- Closes a sliding foot from below, so that two air pads can grip the underside of an overhanging guideway.
- Datum: guideway underside z = 0; x from the stone's side, outward; y from the foot's middle.
- Pads 40 across and 11 thick press up with 330 N each at x = 28, y = ±235. They tilt on M12 x 1 studs, set from below and locked.
- The foot's wall ends at z = -15. M6 threads at x = 87, y = ±207 and ±263.
- A post hangs below on two M5 screws at x = 28, y = -57 and -33. A belt pulls it along y with up to 300 N, 50 mm under the keeper.
- A cable chain's end link hangs below on M3 screws, put in from above at x = 121 and 151, y = -180.
- The stone must not be touched.
- It goes on after the foot is in place. 250 a year.

Each pad pushes the keeper down, away from the foot, with 330 N, and the wall's screws are 59 mm away. That is 19.5 N m. Over the 76 mm of width that works at each pad, less two 6.6 mm screw holes, 18 mm of plate sees about 6 MPa. The thickness is there for stiffness and for the studs, which get 18 mm of M12 x 1 thread.

I mill it from flat 6061 plate, then drill and tap it in a jig. Its top lies at z = -15, straight on the foot's wall, which leaves 4 mm behind each pad for it to tilt. The bar is 90 wide and 546 long, and clears the stone by 7 mm.

Four M6 screws go up into the foot, two beside each pad, so the load takes the short way. A tab 30 mm wide reaches out to the cable chain. Its M3 heads are sunk 6 mm from above. R10 corners at its root suit the cutter and avoid a notch.

The part in build123d (millimetres):

```python
"""Foot keeper. It carries the pads under the rail's overhang, the drive post and the end of the cable chain.

Here the stone's side lies at x = 1189 and the foot's middle at y = -95; z is the brief's."""

import math
from functools import cache
from build123d import *

TABLE_H = 850
TABLE_W = 1189
RAIL_W = 152
RAIL_X = (1090, 1090 + RAIL_W)
FILM = 0.008  # the least, at the drives' peak force
PAD_T = {80: 20, 60: 16, 40: 11, 30: 11}  # thickness by diameter
PAD_GAP, STUD_WALL = 4, 22  # from a pad's back to its carrier, and to the face that the locknut bears on
RECESS = 1.5
CONE_D = 8
JETS = 3
FEED, FEED_Z = {80: 5, 60: 3, 40: 3, 30: 3}, {5: 5, 3: 3.5}  # the thread of a pad's air bores by its diameter, and their height by their thread
BALL_D = 10
STUD_D = 12
SPRING_ID = 8.2
SPRINGS = {"B": (0.6, 1.05), "A": (0.9, 1.25)}
PRELOADS = {240: ("B", 0.17), 330: ("B", 0.25), 360: ("B", 0.28), 470: ("A", 0.12), 680: ("A", 0.17)}  # newtons: the spring, and its squeeze as set at the stud
BRIDGE_Y = 945  # where the bridge stands
FOOT_MID = -95
FOOT_L = 554
FOOT_SPAN = 235
FOOT_X = (RAIL_X[0] - PAD_T[60] - PAD_GAP, RAIL_X[1] + PAD_T[60] + PAD_GAP)  # between its walls
KEEPER_Z = (-PAD_T[40] - STUD_WALL, -PAD_T[40] - PAD_GAP)
KEEPER_X = (1196, 1286)
UNDER_PAD_X = 1217
PLATE_T = STUD_WALL - PAD_GAP
IDLER_OUT = 65
ANGLE_OUT = 27
Y_CLAMP_AT = FOOT_MID - 45
Y_CHAIN = dict(width=50, height=25, pitch=30, at=1325, fixed=440, loop=873, rise=215, tow=-290)
PITCH = {3: 0.5, 4: 0.7, 5: 0.8, 6: 1, 8: 1.25, 10: 1.5, 12: 1.75, 16: 2}
CLEARANCE = {3: 3.4, 4: 4.5, 5: 5.5, 6: 6.6, 8: 9, 10: 11, 12: 13.5}
COUNTERBORE = {3: 6.5, 4: 8.5, 5: 9.5, 6: 11, 8: 14.5, 10: 17.5, 12: 20}
CAP_HEAD = {3: (5.5, 2.5), 4: (7, 3), 5: (8.5, 4), 6: (10, 5), 8: (13, 6), 10: (16, 8), 12: (18, 10)}  # ISO 4762: head, key
HIGH = (Align.CENTER, Align.CENTER, Align.MAX)
UP = (0, 0, 1)
DOWN = (0, 0, -1)
RIGHT = (1, 0, 0)
BACK = (0, 1, 0)
FRONT = (0, -1, 0)
BOTH = (-1, 1)


def middle(pair):
    return sum(pair) / 2


def span(pair):
    return pair[1] - pair[0]


def facing(point, way=UP, across=None):
    """A place whose z axis points that way."""
    return Plane(point, x_dir=across, z_dir=way).location


def post(d, z, mode=Mode.ADD):
    """A round bar on the z axis between two heights."""
    with Locations((0, 0, middle(z))):
        Cylinder(d / 2, abs(span(z)), mode=mode)


def holes(places, d, depth, start=0):
    """Holes that run down each place's z axis, from start below it."""
    with Locations(*places):
        post(d, (-start - depth, -start), Mode.SUBTRACT)


def blind_threads(places, d, depth, start=0):
    """Tapped holes, with the core drilled on for the tap's lead."""
    holes(places, d, depth, start)
    holes(places, round(d - PITCH[d], 1), depth + 2 * PITCH[d], start)


def cones(places, d, mode=Mode.SUBTRACT):
    """90 degree countersinks, d across at each place."""
    with Locations(*places):
        Cone(0, d / 2, d / 2, align=HIGH, mode=mode)


def thread(place, d, start, end, pitch=None, male=False):
    """A thread between two heights on a place's z axis."""
    ends = [[round(v, 3) for v in (place * Pos(0, 0, z)).position] for z in (start, end)]
    return {"male": male, "d": d, "pitch": pitch or PITCH[d], "from": ends[0], "to": ends[1]}


def outline(points, radius=0):
    """A closed figure; radius rounds every corner, or is a list with one for each."""
    radii = radius if isinstance(radius, (list, tuple)) else [radius] * len(points)
    with BuildSketch() as figure:
        Polygon(*points, align=None)
        for point, r in zip(points, radii):
            if r:
                fillet(figure.vertices().sort_by_distance(point)[0], r)
    return figure.sketch


def along_z(section, z, mode=Mode.ADD):
    """Extrudes a plan between two heights."""
    extrude(Plane.XY.offset(z[0]) * section, amount=span(z), dir=UP, mode=mode)


def spin(points, mode=Mode.ADD):
    """Revolves a half section, given as radius and height, about z."""
    revolve(Plane.XZ * outline(points), axis=Axis.Z, mode=mode)


def either(half):
    return -half, half


def hexagon(flats, z, mode=Mode.ADD):
    with BuildSketch() as figure:
        RegularPolygon(flats / 2, 6, major_radius=False)
    along_z(figure.sketch, z, mode)


class Screws:
    """Like screws: places point toward the heads, grip is what they clamp, and frames are where the pattern stands."""

    def __init__(self, standard, grip, places, *frames):
        self.standard, self.grip, self.places, self.frames = standard, grip, places, frames or (Pos(),)
        self.d, self.length = (float(v) for v in standard.split()[1].lstrip("M").split("x"))
        self.depth = self.length - grip + math.ceil(1.5 * PITCH.get(self.d, 1))

    def clearance(self, sunk=0):
        holes(self.places, CLEARANCE[round(self.d)], self.grip + 1, -0.5)
        if sunk:
            holes(self.places, COUNTERBORE[round(self.d)], sunk, -sunk)
        if self.standard.startswith("ISO10642"):
            cones(self.places, 2.24 * self.d)

    def tapped(self, through=0):
        if through:
            holes(self.places, self.d, through + 1, self.grip - 0.5)
        else:
            blind_threads(self.places, self.d, self.depth, self.grip)

    def through(self, sheet):
        """Clearance in the sheet that the nuts bear on."""
        holes(self.places, CLEARANCE[round(self.d)], sheet + 1, self.grip - 0.5)

    def nuts(self, sheet):
        return [place * Pos(0, 0, -self.grip - sheet) * OVER for place in self.everywhere()]

    def threads(self, depth=0):
        """The threads that these screws take in a bought part."""
        return [thread(place, self.d, -self.grip, -self.grip - (depth or self.depth)) for place in self.places]

    def inserts(self):
        holes(self.places, self.d, self.depth, self.grip)

    def part(self, keep):
        return Screws(self.standard, self.grip, [place for place in self.places if keep(place.position)])

    def moved(self, place):
        return Screws(self.standard, self.grip, [place * p for p in self.places])

    def seen_from(self, place):
        return self.moved(place.inverse())

    def everywhere(self):
        return [frame * place for frame in self.frames for place in self.places]

    def copies(self):
        return [place * make_screw(self.standard) for place in self.everywhere()]


TABLE = Pos(0, 0, TABLE_H)
BRIDGE = TABLE * Pos(0, BRIDGE_Y, 0)
OVER = Rot(0, 180, 0)
STATIONS = [FOOT_MID + s * FOOT_SPAN for s in BOTH]


class Pad:
    """An air pad: its place lies on the guideway, z pointing away from it and x toward the hose. With a preload it is sprung, without it is fixed."""

    def __init__(self, d, point, way, hose, preload=0):
        self.d, self.preload, self.place = d, preload, facing(point, way, hose)
        self.series, self.squeeze = PRELOADS.get(preload, (None, 0))

    def moved(self, frame):
        return Pad(self.d, *(getattr(Plane(frame * self.place), name) for name in ("origin", "z_dir", "x_dir")), self.preload)

    def at(self, z):
        return self.place * Pos(0, 0, z)

    def body(self):
        return self.at(FILM)

    def spring(self):
        return self.at(FILM + PAD_T[self.d] - RECESS)

    def stud(self):
        if self.preload:
            return self.spring() * Pos(0, 0, SPRINGS[self.series][1] - self.squeeze + math.sqrt(BALL_D**2 - SPRING_ID**2) / 2)
        return self.spring() * Pos(0, 0, BALL_D / math.sqrt(2) - CONE_D / 2)

    def nut(self):
        return self.at(PAD_T[self.d] + STUD_WALL)

    def nipple(self):
        return self.body() * feeds(self.d)[0]

    def plugs(self):
        return [self.body() * feed * Pos(0, 0, -0.5) for feed in feeds(self.d)[1:]]


def feeds(d):
    """The mouths of a pad's radial bores."""
    return [Rot(0, 0, 360 * k / JETS) * facing((d / 2, 0, FEED_Z[FEED[d]]), RIGHT) for k in range(JETS)]


INWARD = (BACK, FRONT)
FOOT_KEEPER_PADS = [Pad(40, (UNDER_PAD_X, y, 0), DOWN, hose, 330) for y, hose in zip(STATIONS, INWARD)]
Y_BELT_X = TABLE_W + IDLER_OUT
KEEPER_SCREWS = Screws("ISO4762 M6x30", PLATE_T, [facing((FOOT_X[1] + 14, y + dy, KEEPER_Z[0]), DOWN) for y in STATIONS for dy in (-28, 28)], BRIDGE)
DRIVE_POST_X = (Y_BELT_X - ANGLE_OUT - 20, Y_BELT_X - ANGLE_OUT)
DRIVE_POST_SCREWS = Screws("ISO4762 M5x30", PLATE_T, [Pos(middle(DRIVE_POST_X), Y_CLAMP_AT + s * 12, KEEPER_Z[1]) for s in BOTH], BRIDGE)
Y_TOW_SCREWS = Screws("ISO4762 M3x16", 12, [Pos(Y_CHAIN["at"] + s * 15, Y_CHAIN["tow"] + 15, KEEPER_Z[0] + 12) for s in BOTH], BRIDGE)


def stud_holes(pads):
    holes([pad.nut() for pad in pads], STUD_D, PLATE_T + 2)


@cache
def make_screw(standard):
    kind, size = standard.split()
    d, length = (float(v) for v in size.lstrip("M").split("x"))
    with BuildPart() as p:
        post(d, (-length, 0))
        if kind == "ISO4762":
            post(CAP_HEAD[d][0], (0, d))
            hexagon(CAP_HEAD[d][1], (d / 2, d), Mode.SUBTRACT)
        elif kind == "ISO7380":
            r = min(0.95 * d, 7)
            spin([(0, 0), (r, 0), (r, 0.08 * d), (0.85 * r, 0.25 * d), (0.42 * r, 0.55 * d), (0, 0.55 * d)])
            hexagon(0.6 * d, (0.2 * d, d), Mode.SUBTRACT)
        elif kind == "ISO10642":
            cones([Pos()], 2.24 * d, Mode.ADD)
            hexagon(0.6 * d, (-0.4 * d, 0), Mode.SUBTRACT)
        elif kind == "ISO4026":
            hexagon(d / 2, (-0.4 * d, 0), Mode.SUBTRACT)
        elif kind == "ISO4017":
            hexagon(1.5 * d, (0, 0.625 * d))
        else:
            spin([(0, 0), (2.75, 0), (2.75, 1.3), (1.8, 2.4), (0, 2.4)])
    return p.part


front, rear = (FOOT_MID + y for y in either(FOOT_L / 2 - 4))
(left, right), tab, tow = KEEPER_X, Y_CHAIN["at"] + Y_CHAIN["width"] / 2, Y_CHAIN["tow"]
with BuildPart() as p:
    along_z(outline([(left, front), (right, front), (right, tow), (tab, tow), (tab, tow + 30), (right, tow + 30), (right, rear), (left, rear)],
                    [5, 5, 10, 5, 5, 10, 5, 5]), KEEPER_Z)
    stud_holes(FOOT_KEEPER_PADS)
    KEEPER_SCREWS.clearance()
    DRIVE_POST_SCREWS.clearance()
    Y_TOW_SCREWS.clearance(PLATE_T - Y_TOW_SCREWS.grip)

result = p.part
```
